Eight wells of a microplate are emptied and filled at once by a head that lifts off for cleaning. This part holds its needles and shares out the liquid. Origin: middle of the rear top edge; x forward, z up.

- Needle pairs: eight, 9 mm apart, centred. Suction: 1.6 mm outside, x = 15, tips at z = -39.5. Supply: 1.2 mm outside, 0.6 bore, x = 12, tips at z = -27.
- Arm: 2 mm sheet on top, to x = 14; M4 x 10 thumb screws at x = 7, y = ±14. Its flange ends meet the rear face at y = ±15.8.
- Hoses: from behind, beyond y = 17, on M6 barbs with 8 mm of thread.
- Closures available: M6 plugs, 14 mm long. Plugs and barbs seal on 6 x 1 O-rings.
- Only needles below z = -22.
- Supply: 5 ml/s, up to 1 bar, equal in every well.
- 50 N on the top's middle.
- Buffer salts, detergent, ethanol.
- 1,500 a year.

Equal doses need a supply bore much wider than its needles. At 5 ml/s, water leaves the eight needles at 5,000 / (8 x 0.283) = 2,200 mm/s. Along the 4 mm bore, feeding six of them, it moves at 3,750 / 12.6 = 300 mm/s, so pressure there hardly differs.

The block is milled from PVC, which stands the liquids. Both bores run its full 98 mm, drilled 50 mm from each end and plugged.

Neither bore lies straight above its needles. The supply bore sits 0.8 mm behind, which leaves at least 0.8 mm of wall to the suction needles; centred, it would leave 0.2. The suction bore sits 1 mm behind, because centred its O-ring seats would break through the front face.

Each needle is pressed against a 0.2 mm shoulder, which sets its height. Glue in a 1 mm deep cup locks it on the dry underside.

O-ring seats 0.8 mm deep squeeze the rings by a fifth. The 21 mm height stays 1 mm above the limit.

The model, in FreeCAD:

```python
"""Manifold. The brief's origin lies at (193, 59, 158) here; the axes point the same way."""

import FreeCAD as App
import Part
from FreeCAD import Vector

IN = 25.4
UP = Vector(0, 0, 1)
DOWN = Vector(0, 0, -1)
FRONT = Vector(1, 0, 0)
THREAD_PITCH = {4: 0.7, 6: 1}
WELL_PITCH = 9
PLATE_Y = 59
SADDLE_Z = (78, 158)
HEAD_X, HEAD_HALF, HEAD_Z = (193, 212), 49, (137, SADDLE_Z[1])
# bore_x, bore_z, bore_d, port_y, needle_x, needle_d, seat_d, top_z
SUCTION = (207, 152.5, 5, 90, 208, 1.6, IN / 16, 148)
DISPENSE = (204.2, 142.7, 4, 81, 205, 1.2, 3 * IN / 64, 140.2)
NEEDLE_Y = [PLATE_Y + WELL_PITCH * (k - 3.5) for k in range(8)]
NEEDLE_SHOULDER, CUP_GAP, CUP_DEEP = 0.2, 0.2, 1
THUMB_SCREWS, SEAT_D, SEAT_DEEP = [(200, PLATE_Y + y) for y in (-14, 14)], 8.4, 0.8
PORT_L, PLUG_L = 8, 14


def drilled(at, along, d, depth, tap=0):
    """The cylinders to cut for a bore, with its thread to the depth tap."""
    if not tap:
        return [Part.makeCylinder(d / 2, depth, at, along)]
    return [Part.makeCylinder((d - THREAD_PITCH[d]) / 2, depth, at, along),
            Part.makeCylinder(d / 2, tap, at, along)]


cuts = []
for bore_x, bore_z, bore_d, port_y, needle_x, needle_d, seat_d, top_z in (SUCTION, DISPENSE):
    plug_ports = [(Vector(bore_x, PLATE_Y + side * HEAD_HALF, bore_z), Vector(0, -side, 0)) for side in (-1, 1)]
    barb_port = Vector(HEAD_X[0], port_y, bore_z)

    cuts += drilled(*plug_ports[0], bore_d, 2 * HEAD_HALF)
    cuts += drilled(barb_port, FRONT, bore_d - 1, bore_x - HEAD_X[0] - 0.5)

    for at, along in plug_ports + [(barb_port, FRONT)]:
        cuts += drilled(at, along, SEAT_D, SEAT_DEEP)
        cuts += drilled(at, along, 6.6, 2)

    for at, along in plug_ports:
        if bore_d < 6 - THREAD_PITCH[6]:
            cuts += drilled(at, along, 6, PLUG_L + 2.5, PLUG_L + 1)
        else:
            # the bore itself serves as the tapping hole
            cuts += drilled(at, along, 6, PLUG_L + 1)
    cuts += drilled(barb_port, FRONT, 6, PORT_L + 2.5, PORT_L + 1)

    for y in NEEDLE_Y:
        at = Vector(needle_x, y, HEAD_Z[0])
        cuts += drilled(at, UP, needle_d + 2 * CUP_GAP, CUP_DEEP)
        cuts += drilled(at, UP, seat_d, top_z - HEAD_Z[0])
        cuts += drilled(at, UP, needle_d - 2 * NEEDLE_SHOULDER, bore_z - 1.5 - HEAD_Z[0])

for x, y in THUMB_SCREWS:
    cuts += drilled(Vector(x, y, HEAD_Z[1]), DOWN, 4, 11, 9)

manifold = Part.makeBox(HEAD_X[1] - HEAD_X[0], 2 * HEAD_HALF, HEAD_Z[1] - HEAD_Z[0],
                        Vector(HEAD_X[0], PLATE_Y - HEAD_HALF, HEAD_Z[0]))
for cut in cuts:
    manifold = manifold.cut(cut)

result = manifold
Part.show(result)
```
